Pliers for clothing snaps have two crossed levers; this one straddles the other. Datum: pivot centre, x towards the handle, z towards the palm, y across.

- Pivot pin along y: 5.3 mm neck held fast at −y, 4 mm tail at +y, 10.2 mm shoulder between.
- Other lever: 10 mm wide, turns 37°. Fully open, its rims follow a 50 mm arc about x −37.5, z −17.2; stop them near x 4, z 11, against 23 N.
- Die: 12.5 mm base at x −34, z −9, facing +z; 4.5 mm shank riveted behind.
- Storage latch: 1.2 mm plate, its inner face at y −5, pushes towards −x with 42 N at x 1, z −7.5 to −9.5.
- Spring leg pushes outward at x 22, z 17.
- Soft grip from x 24.
- Hand: 250 N at x 85; 625 N on die, 875 N on pin.
- Damp hands; 200,000 yearly.

The lever must straddle a 10 mm neighbour, seat a die and stay light, so it is one channel pressed from 1.5 mm S355MC and chrome plated.

With 0.1 mm of play a side it is 13.2 mm over the cheeks and handle. The jaw starts 10 mm wide and widens gently from x −35 to −21. Its crown is pressed down to a flat land at z −9 for the die.

Between the cheeks the web is cut away so that the other lever can swing. A tongue of the web, bent down at 25° and about 12 mm long, meets that lever's rims as the stop. Round-ended slots finish the cuts beside it.

A notch about 2 mm deep in the cheeks' rim catches the latch. There the cheeks are 18.5 mm deep: 21 Nm on about 155 mm³ gives 136 MPa nominal. The notch's root will see more and needs a test. The pin holes are 5.25 mm for the pressed neck and 4.1 mm for the tail.

CAD program (FreeCAD, mm):

```python
"""Outer lever."""

import math
import FreeCAD as App
import Part
from FreeCAD import Vector

SWING = 34  # from the opening stop until the dies are parallel and the soft rings round them meet; squeezed empty, these give way for the last 3 of the 37 degrees
SHEET = 1.5
WIDTH = 10  # of the inner lever and of both jaws
PLAY = 0.1  # between the cheeks, a side; it keeps the dies in line within 0.25
SPREAD = WIDTH + 2 * (PLAY + SHEET)  # over the outer lever's cheeks and handle
CORNER = 2.5 * SHEET  # outside radius from web to flank
NOSE, TAIL = -44, 106  # ends of the channel before its rim is trimmed
FRONT, BACK, BELOW, ABOVE = NOSE - 5, TAIL + 5, -20, 36  # where the lines run out
JAW = -9  # the face that carries the die
CROWN = JAW + 0.9  # pressed down from here to JAW, the jaw's crown is a flat land over 7 wide
LAND = [(FRONT, JAW, 0), (-26.3, JAW, 4), (-22.2, -4, 0), (FRONT, -4, 0)]
WEB = [(FRONT, -11.5, 0), (-38, CROWN, 10), (-25.3, CROWN, 5), (-19.4, -3, 3), (-17, 5, 10), (-4, 15.6, 20),
       (13.8, 15.6, 15), (35.5, 23.5, 90), (85, 26, 100), (BACK, 30.2, 0)]
RIM = [(FRONT, -12.5, 0), (-40, -14.6, 20), (-2.6, -14.9, 50), (21.4, 6.5, 35), (42, 13.8, 90),
       (86, 17.3, 60), (97, 20.2, 9), (103, ABOVE, 0)]
JOGGLE = [(-35, WIDTH, 20), (-21, SPREAD, 20)]  # the outer jaw widens gently: x, width, radius
WINDOW_LEDGE, WINDOW_CORNER = 2.5, 2  # the window is punched through the web, so far inside the flanks
OUTER_WINDOW = (-18.5, 2)  # its ends in x
CHEEK = [(-22, -2.9, 0), (-16.2, -2.9, 9), (-7, 7.4, 22), (3, 12, 20)]  # beside it the cheeks are trimmed to this line
OUTER_CHEEK = CHEEK + [(9.5, 13.3, 15), (16, 17.2, 0)]
NOTCH = [(0.4, -11, 0), (0.9, -7.5, 0.5), (9, -5.2, 0), (9, -11, 0)]  # for the latch's tip
TONGUE_ROOT, TONGUE_SLOPE, TONGUE_W, TONGUE_L = (14.5, 15.9), 25, 9.2, 14
RELIEF_X, RELIEF_Y, RELIEF_L, RELIEF_D = 9.5, 4, 2.2, 1.8  # a round-ended slot ends the cut at each side of it
STOP_GAP = 0.08  # for the plating and the trimmed rim's burr
HOLE_PLAY = 0.1
PIVOT_TAIL_D = 4
PIVOT_NECK_D, PIVOT_TIGHT = 5.3, 0.05  # the knurled neck is pressed into the near cheek
DIE_X = -34
DIE_SHANK_D = 4.5


def prism(corners, plane="XZ", grow=0):
    """A prism through corners (u, v, radius), made larger all round by grow, to both sides of plane."""
    points = [Vector(u, v, -ABOVE) for u, v, radius in corners]
    rounds = []
    for i, corner in enumerate(points):
        radius = corners[i][2]
        before = (points[i - 1] - corner).normalize()
        after = (points[(i + 1) % len(points)] - corner).normalize()
        half = before.getAngle(after) / 2
        start = corner + before * (radius / math.tan(half))
        middle = corner + (before + after).normalize() * (radius / math.sin(half) - radius)
        end = corner + after * (radius / math.tan(half))
        rounds.append((start, middle, end))
    if (rounds[-1][2] - rounds[0][0]).Length < 1e-6:  # a round nose is a single arc
        last = rounds.pop()
        rounds[0] = (last[0], last[2], rounds[0][2])
    edges = []
    for i, (start, middle, end) in enumerate(rounds):
        edges.append(Part.LineSegment(rounds[i - 1][2], start).toShape())
        if (end - start).Length > 1e-6:
            edges.append(Part.Arc(start, middle, end).toShape())
    face = Part.Face(Part.Wire(edges))
    if grow:
        face = face.makeOffset2D(grow)
    body = face.extrude(Vector(0, 0, 2 * ABOVE))
    if plane == "XZ":
        body = body.rotated(Vector(0, 0, 0), Vector(1, 0, 0), 90)
    return body


def under_web(grow):
    """All that lies under the web's face."""
    return prism(WEB + [(BACK, BELOW, 0), (FRONT, BELOW, 0)], grow=grow)


def over_rim(grow=0):
    """All that lies over a lever's rim."""
    return prism(RIM + [(FRONT, ABOVE, 0)], grow=grow)


def shoulders(body, floor):
    """The edges above floor where a body's top meets its flanks."""
    return [
        e for e in body.Edges
        if e.CenterOfMass.z > floor
        and (e.Curve.TypeId != "Part::GeomLine" or abs(e.tangentAt(e.FirstParameter).x) > 0.02)
    ]


def channel(inset=0):
    """The body inside a lever's skin; with inset = SHEET, the room in the channel."""
    side = [(NOSE, WIDTH, WIDTH / 2), *JOGGLE, (TAIL, SPREAD, 0)]
    plan = [(x, -w / 2, r) for x, w, r in side] + [(x, w / 2, r) for x, w, r in side[::-1]]
    body = under_web(-inset).common(prism(plan, "XY", -inset))
    body = body.makeFillet(CORNER - inset, shoulders(body, JAW - 2 * SHEET))
    return body.cut(prism(LAND, grow=inset))


def window():
    """The window's corners, seen from above."""
    (front, back), half = OUTER_WINDOW, SPREAD / 2 - WINDOW_LEDGE
    return [(x, y, WINDOW_CORNER) for x, y in ((front, -half), (back, -half), (back, half), (front, half))]


def over_cheek():
    """The corners of what is trimmed off a cheek, seen from the side."""
    return OUTER_CHEEK + [(OUTER_CHEEK[-1][0], ABOVE, 0), (OUTER_CHEEK[0][0], ABOVE, 0)]


def lever(skin):
    """Jaw, cheeks and handle in one channel."""
    die_hole = Part.makeCylinder((DIE_SHANK_D + HOLE_PLAY) / 2, 2 * ABOVE, Vector(DIE_X, 0, -ABOVE))
    neck_hole = Part.makeCylinder((PIVOT_NECK_D - PIVOT_TIGHT) / 2, SPREAD, Vector(0, 0, 0), Vector(0, -1, 0))
    tail_hole = Part.makeCylinder((PIVOT_TAIL_D + HOLE_PLAY) / 2, SPREAD, Vector(0, 0, 0), Vector(0, 1, 0))
    return (
        skin.common(over_rim())
        .cut(prism(window(), "XY"))
        .cut(prism(over_cheek()))
        .cut(die_hole)
        .cut(neck_hole)
        .cut(tail_hole)
    )


SLOPE = math.radians(TONGUE_SLOPE)
TONGUE = Vector(-math.cos(SLOPE), 0, -math.sin(SLOPE)) * TONGUE_L  # from its root to its end


def tongue_square():
    """The square across the tongue's root."""
    root = Vector(TONGUE_ROOT[0], 0, TONGUE_ROOT[1])
    across = Vector(0, TONGUE_W / 2, 0)
    down = Vector(math.sin(SLOPE), 0, -math.cos(SLOPE)) * (TONGUE_W / 2)
    corners = [root - across - down, root + across - down, root + across + down, root - across + down]
    return Part.Face(Part.makePolygon(corners + corners[:1]))


def tongue(skin):
    """A strip of the outer web; its end has the slope of the open inner lever's rim."""
    root = skin.common(tongue_square()).Faces[0]
    strip = root.extrude(TONGUE)
    # the inner lever's place in the outer one
    opened = over_rim(STOP_GAP).rotated(Vector(0, 0, 0), Vector(1, 0, 0), 180)
    opened = opened.rotated(Vector(0, 0, 0), Vector(0, 1, 0), SWING)
    return strip.cut(opened)


def relief(y):
    """The round-ended slot at one side of the tongue."""
    r = RELIEF_D / 2
    x1, x2 = RELIEF_X - RELIEF_L / 2, RELIEF_X + RELIEF_L / 2
    outline = Part.Wire([
        Part.LineSegment(Vector(x1, y - r, 0), Vector(x2, y - r, 0)).toShape(),
        Part.Arc(Vector(x2, y - r, 0), Vector(x2 + r, y, 0), Vector(x2, y + r, 0)).toShape(),
        Part.LineSegment(Vector(x2, y + r, 0), Vector(x1, y + r, 0)).toShape(),
        Part.Arc(Vector(x1, y + r, 0), Vector(x1 - r, y, 0), Vector(x1, y - r, 0)).toShape(),
    ])
    return Part.Face(outline).extrude(Vector(0, 0, ABOVE))


skin = channel().cut(channel(SHEET))

result = (
    lever(skin)
    .cut(prism(NOTCH))
    .cut(tongue_square().extrude(TONGUE))
    .fuse(tongue(skin))
    .cut(relief(-RELIEF_Y))
    .cut(relief(RELIEF_Y))
    .removeSplitter()
)
Part.show(result)
```
